- Pins the links of a gripper's fingers to the plastic rocker that pushes them. It goes in last, blind, from one end of the rocker.
- Datum: the rocker's end face, depth counted inward.
- Links: steel, 2 mm thick, eyes reamed to 3.03 mm with 0.3 mm chamfers. One pin carries links at depths of 6.5 and 46.5 mm, the other only at 46.5 mm. One part must serve both.
- Before the pin arrives, an eye may hang 1.3 mm off the line.
- Rocker: solid printed PETG. Its link pockets are 2.6 mm wide, and its hole, reamed to 2.97 mm there, supports the pin closely from the pocket's wall to 6 mm from the link's middle, on each side.
- Load: up to 540 N from one link. The link swings on the pin, greased.
- The pin must stay put in use, yet drive out for service.
- 200 a year.

The pin looks lightly loaded in shear, 540 / (2 × 7.07) = 38 MPa. Bending decides. The middle of each support lies 3.65 mm from the link's middle, so the moment is 270 × (3.65 - 0.5) = 850 N mm, and a 3 mm pin sees about 320 MPa. Soft stainless would take a set, so this is O1 tool steel, turned, hardened and ground. The hard surface also suits the swinging eyes.

It is 57 mm long. The deeper link ends at 47.5 mm, and the full diameter runs on to 53 mm, so that link is held on both sides.

The last 4 mm taper to a 1 mm nose. With an eye 1.3 mm off line, the nose's edge lies 1.3 + 0.5 = 1.8 mm from the eye's centre, just inside the chamfer's mouth. The taper then draws the eye into line. The other end has a 0.3 mm chamfer and is knurled over 3.5 mm, to grip the plastic. The knurl must end before the nearer link's pocket, which begins at 5.2 mm. The program draws it plain.

The part in CadQuery (millimetres):

```python
"""Crank pin."""

import cadquery as cq

BREAK = 0.3
LINK_PIN_D = 3
CRANK_PIN_L = 57
NOSE_D = 1
NOSE_L = 4

r = LINK_PIN_D / 2
pin = (
    cq.Workplane("XZ")
    .polyline(
        [
            (0, 0),
            (r - BREAK, 0),
            (r, BREAK),
            (r, CRANK_PIN_L - NOSE_L),
            (NOSE_D / 2, CRANK_PIN_L),
            (0, CRANK_PIN_L),
        ]
    )
    .close()
    .revolve(360, (0, 0, 0), (0, 1, 0))
)

result = pin
```
